To close the rear of a round motor housing against dust and splashes (IP54), a cap is needed, 20,000 a year. It is bonded into an aluminium sleeve 39 mm outside, whose end is bored to 37 mm for 7 mm and then steps in to 35 mm; an O-ring, 37 mm inside with a 1 mm cord, lies against the sleeve's end face and is to be squeezed to 0.8 mm. Measured inward from that face, the motor's can ends at 8.8 mm and its terminals at 2.8 mm, and two wires 1.5 mm thick run to them from the can's side, 16.35 mm off the axis.

Apart from knocks, nothing loads this cap, so what matters is the ring's squeeze and room for the wires. I cast it in zinc and use it as cast.

A spigot of 36.95 mm enters the sleeve. It stands 7.8 mm beyond the cap's rim: 7 mm of seat plus the 0.8 mm gap. It therefore bottoms in the sleeve just as the ring reaches its squeeze, and the person bonding it needs no gauge. The spigot's draft opens a thin wedge for the adhesive.

The mouth is 34.6 mm, because the wires' outer sides reach 2 x (16.35 + 0.75) = 34.2 mm. That leaves a spigot wall of just over 1 mm at the tip. The floor is 2 mm thick and lies 7.6 mm behind the terminals, which gives the wires room to turn. The outside matches the sleeve at 39 mm.

The part in CadQuery (millimetres):

```python
"""Motor end cap."""

import math

import cadquery as cq

DRAFT = 1
SHELL_D = 39
SHELL_END_L = 6
SHELL_EDGE_R = 0.6
SHELL_FLOOR = 2
SLEEVE_SEAT_D, SLEEVE_SEAT_L, SEAT_LEAD_IN = 37, 7, 0.2
SEAM_GAP = 0.8
SPIGOT_D = SLEEVE_SEAT_D - 0.05
END_ROOM_D = 34.6
SPIGOT_TOP = SHELL_END_L + SEAM_GAP + SLEEVE_SEAT_L  # the spigot bottoms in the sleeve and so sets the ring's squeeze


def drafted(d, start, end, edge_r, angle=DRAFT):
    """The disc, drawn from z = start to z = end and narrowing by its draft; edge_r rounds the far edge."""
    length = abs(end - start)
    way = cq.Vector(0, 0, 1 if end > start else -1)
    far_r = d / 2 - length * math.tan(math.radians(angle))
    cone = cq.Solid.makeCone(d / 2, far_r, length, cq.Vector(0, 0, start), way)
    return cq.Workplane(obj=cone).faces(">Z" if end > start else "<Z").edges().fillet(edge_r)


def shell_end(room_d, edge_r):
    """A die-cast cup on z = 0, whose plain spigot is bonded into the sleeve."""
    return (
        drafted(SHELL_D, SHELL_END_L, 0, edge_r)
        .union(drafted(SPIGOT_D, SHELL_END_L, SPIGOT_TOP, SEAT_LEAD_IN))
        .cut(drafted(room_d, SPIGOT_TOP, SHELL_FLOOR, 0.4))
    )


result = shell_end(END_ROOM_D, SHELL_EDGE_R)
```
